An oil cylinder's rod has to be hung on a pin in a robot's link arm. Design the eye between them, 400 a year.

The datum is the pin's centre. The rod's shoulder is 104 mm away, and from there its M30 × 2 thread, 40 mm long, points at the pin. The pin carries a maintenance-free spherical plain bearing, 50 × 75 × 35 mm, and your eye holds its outer ring centrally. The fork round the eye leaves 50 mm to each side of the bearing's middle plane.

The rod always pulls, with 92 to 128 kN, while the eye swings on the pin in every lift. The thread must not work loose. The place is splashed with water.

The eye is milled from a block of C45, 48 mm thick. That is 13 mm more than the bearing and stays well inside the fork.

Round the bearing it has a radius of 54 mm, which leaves 16.5 mm of wall beside the 75 mm seat. The pull gives 128,000 / (2 × 16.5 × 48) = 81 MPa there. The shank is 52 mm wide. Beside the thread it has about 1790 mm² left, so 72 MPa.

The seat is bored from one side, 0.02 mm tight. It stops at a shoulder of 68 mm that sets the bearing in the middle. The outer ring of this bearing is only 28 mm wide, so the shoulder stands 14 mm from the eye's middle, and the seat is 38 mm deep from the open face. With the shoulder at 17.5 mm, half the width of the inner ring, the bearing would sit 3.5 mm off the middle, and the pull would bend the rod with up to 128 kN × 3.5 mm = 448 N·m.

The thread is 46 mm deep, so the rod's shoulder seats before its end touches bottom. An M6 set screw from the side bears on the thread and, with thread locker, keeps it from turning. Large radii lead from the shank into the eye. Paint protects the outside.

CAD program (FreeCAD, mm):

```python
"""Rod eye."""

import FreeCAD as App
import Part
from FreeCAD import Vector

X = Vector(1, 0, 0)
Y = Vector(0, 1, 0)
PRESS = 0.02
LEAD = 0.8
SET_SCREW = 6
TAP_PAST = 3

ROD_PIN_D = 50
ROD_EYE_R = 54
ROD_EYE_WIDTH = 48
ROD_EYE_SHANK = 104
ROD_THREAD = 30

ROD_BEARING = (ROD_PIN_D, 75, 35)
ROD_BEARING_RING = 28  # the outer ring is narrower than the inner one

half = ROD_EYE_WIDTH / 2

# Outline of the eye and its shank
ROD_EYE_OUTLINE = [(0, ROD_EYE_R), (-36, ROD_EYE_R), (-62, 26), (-ROD_EYE_SHANK, 26),
                   (-ROD_EYE_SHANK, -26), (-62, -26), (-36, -ROD_EYE_R), (0, -ROD_EYE_R)]
points = [Vector(x, -half, z) for x, z in ROD_EYE_OUTLINE]
edges = [Part.LineSegment(a, b).toShape() for a, b in zip(points, points[1:])]
edges.append(Part.Arc(points[-1], Vector(ROD_EYE_R, -half, 0), points[0]).toShape())
blank = Part.Face(Part.Wire(edges)).extrude(Y * ROD_EYE_WIDTH)

# Rounded corners between the eye and the shank
for x, radius in ((-62, 20), (-36, 30)):
    corners = [e for e in blank.Edges
               if abs(e.CenterOfMass.x - x) < 0.01 and abs(e.CenterOfMass.y) < 0.01]
    blank = blank.makeFillet(radius, corners)

# Shoulder bore
shoulder_bore = Part.makeCylinder(68 / 2, ROD_EYE_WIDTH + 2, Vector(0, -half - 1, 0), Y)

# Bearing seat with its lead-in
seat_r = (ROD_BEARING[1] - PRESS) / 2
bearing_seat = Part.makeCylinder(seat_r, (ROD_EYE_WIDTH + ROD_BEARING_RING) / 2,
                                 Vector(0, ROD_BEARING_RING / 2, 0), -Y)
lead_in = Part.makeCone(seat_r, seat_r + 2 * LEAD, 2 * LEAD, Vector(0, -half + LEAD, 0), -Y)

# Rod thread, with the core drilled three pitches deeper
pitch = 2
depth = 46
mouth = Vector(-ROD_EYE_SHANK - 1, 0, 0)
rod_thread = Part.makeCylinder(ROD_THREAD / 2, depth + 1, mouth, X)
rod_core = Part.makeCylinder((ROD_THREAD - pitch) / 2, depth + 3 * pitch + 1, mouth, X)

# Set screw, which opens into the rod thread
set_screw = Part.makeCylinder(SET_SCREW / 2, (ROD_EYE_WIDTH - ROD_THREAD) / 2 + TAP_PAST + 1,
                              Vector(20 - ROD_EYE_SHANK, -half - 1, 0), Y)

piece = blank
for cutter in (shoulder_bore, bearing_seat, lead_in, rod_thread, rod_core, set_screw):
    piece = piece.cut(cutter)

result = piece.removeSplitter()
Part.show(result)
```
